- Closes the fixed seam between two bolted links of a robot arm against dust and splashes.
- The seam is an open groove round a 96 mm barrel. Its two flat walls stand 3.5 mm apart: one is plastic, the other painted metal.
- Screw heads inside the groove reach out to 88.1 mm diameter.
- The links do not turn against each other here.
- The ring goes on after the screws are tight. Until then it waits on the adjoining tube, which is 96 mm at its end and 89 mm at its waist.
- It must come off by hand for service and sit flush with the barrel.
- 1,200 a year.

Nothing moves in this seam, so a plain rectangular section is enough: no lip, no bead. The ring is 4 mm high in a 3.5 mm gap. That squeeze of 0.5 mm, or 12.5%, presses it on both walls and holds it in place.

Outside it measures 95.5 mm before it is squeezed, 0.5 mm less than the barrel. The bore is 88.8 mm, which then leaves 0.35 mm to the screw heads and gives a wall of 3.35 mm to a height of 4 mm, so it resists rolling over in the groove.

The squeeze makes up the missing 0.5 mm. Rubber keeps its volume, so in the 3.5 mm gap the wall grows to 3.35 x 4 / 3.5 = 3.83 mm, which fits in the 3.95 mm from the screw heads to the barrel's surface. If it spreads evenly both ways, the outside comes to 95.98 mm, flush with the barrel. A ring of 96 mm with the same bore would not sit flush: its wall would grow from 3.6 to 4.1 mm and stand at least 0.15 mm proud at the screw heads, and about 0.25 mm if it spread evenly.

NBR stretches the 8% needed to pass the 96 mm tube end (96 / 88.8) and springs back. Because the section is rectangular, the ring can be cut from 4 mm sheet on a steel-rule die. A mould would buy nothing at 1,200 a year.

The model, in FreeCAD:

```python
"""Large link ring."""

import FreeCAD as App
import Part
from FreeCAD import Vector

SLIDE = 1.5  # the white ring in each seam; a rubber band or ring shuts the rest
LINK_RING_WALL = 3.35
LINK_RING_SINK = 0.25  # from the barrel's surface in to the free ring's outside
LINK_RING_SQUEEZE = 0.5
d = 96
spanner = 4
lane = spanner + 1  # the open seam, which the click wrench's open-end head enters
link_ring = lane - SLIDE + LINK_RING_SQUEEZE


def sleeve(bore, outside, foot, top):
    at = Vector(0, 0, foot)
    return Part.makeCylinder(outside / 2, top - foot, at).cut(Part.makeCylinder(bore / 2, top - foot, at))


def link_ring_sleeve():
    """At its free size: squeezed in its seam, it grows flush with the barrel."""
    outside = d - 2 * LINK_RING_SINK
    return sleeve(outside - 2 * LINK_RING_WALL, outside, 0, link_ring)


result = link_ring_sleeve()
Part.show(result)
```
